Before opening a small bench centrifuge, the user looks through its lid to see whether the rotor still turns. This part fills the viewing hole above the rotor's axis.

- Heights count from the upper face of the lid's inner steel sheet, with the lid shut. The sheet is 1.2 mm thick, flat to 30 mm across, slopes down outside that, and has a 22 mm hole.
- The outer shell's underside lies 3.74 to 3.8 mm above that face. It has a coaxial 28 mm hole, and its outer surface is at 6.8 mm.
- The sheet is in place first, and the shell is lowered onto it and fixed. The part goes in between and must not come out either way.
- The clear view is at least 16 mm across.
- The outside lies flush within 0.1 mm, so that it wipes clean with 70% ethanol.
- A knock, or a splinter from a broken tube, must not shatter it.
- 3,000 a year are needed.

A clear part that may be knocked suggests polycarbonate. I injection mould it, because a polished mould gives clear faces without further work. Ethanol can craze polycarbonate under stress, so wiping is to be tested.

The lid's two layers can hold the glass without screws or glue. A flange 32 mm across is wider than both holes, 22 and 28 mm, so it can't pass either. It is 3.7 mm thick in a gap of at least 3.74 mm. Sheet and shell may vary by more than that, so the fit must be tried on moulded parts.

Above the flange, a disc of 27.6 mm sits in the shell's hole with 0.2 mm a side and ends level with the lid. Below, a 21 mm collar reaches through the sheet to its lower face.

The middle is hollowed from below, which leaves a window 3 mm thick and 17.4 mm across. The ring round it is thicker and may sink a little as it cools. It lies outside the view, but its top must be flush within 0.1 mm too, so that is to be measured on moulded parts in the lid.

A knock can start a crack in polycarbonate at a sharp inner corner, so the corner where the window meets the ring has a radius of 0.5 mm. That still leaves a clear view of 16.4 mm. The flange's own inner corners stay sharp: sheet and shell bear on it within 0.5 mm of them, so a knock hardly bends it there.

The model, in build123d:

```python
"""Sight glass, placed as in the shut lid: the upper face of the inner sheet is at z = 235.2."""

from build123d import *

SHOULDER = 236
CROWN = 6
WALL = 3
LINER_T = 1.2
LINER_Z = 211
DISH = [(108, 0), (89, 16), (26, 16), (16, 23)]  # radius and depth
GLASS_D, GLASS_TOP_D, GLASS_FLANGE_D = 22, 28, 32


def outline(points, radii=None):
    """A closed polygon; radii: {corner's number: radius}."""
    with BuildSketch(mode=Mode.PRIVATE) as shape:
        with BuildLine():
            Polyline(points, close=True)
        make_face()
        for k, r in (radii or {}).items():
            fillet(shape.vertices().sort_by_distance((*points[k], 0))[0], r)
    face = shape.face()
    return face if face.normal_at().Z > 0 else -face


low, top = LINER_Z + DISH[-1][1], SHOULDER + CROWN
seat, ceiling, small, large = low + LINER_T, top - WALL - 0.1, GLASS_D / 2 - 0.5, GLASS_TOP_D / 2 - 0.2
with BuildPart() as glass:
    with BuildSketch(Plane.XZ):
        add(outline([(0, top), (large - 0.1, top), (large, ceiling), (GLASS_FLANGE_D / 2 - 0.1, ceiling), (GLASS_FLANGE_D / 2, seat), (small, seat), (small, low), (small - 1.5, low),
                     (small - 1.8, top - WALL), (0, top - WALL)], {8: 0.5}))  # rounded where the window meets the ring, against cracks
    revolve(axis=Axis.Z)

result = glass.part
```
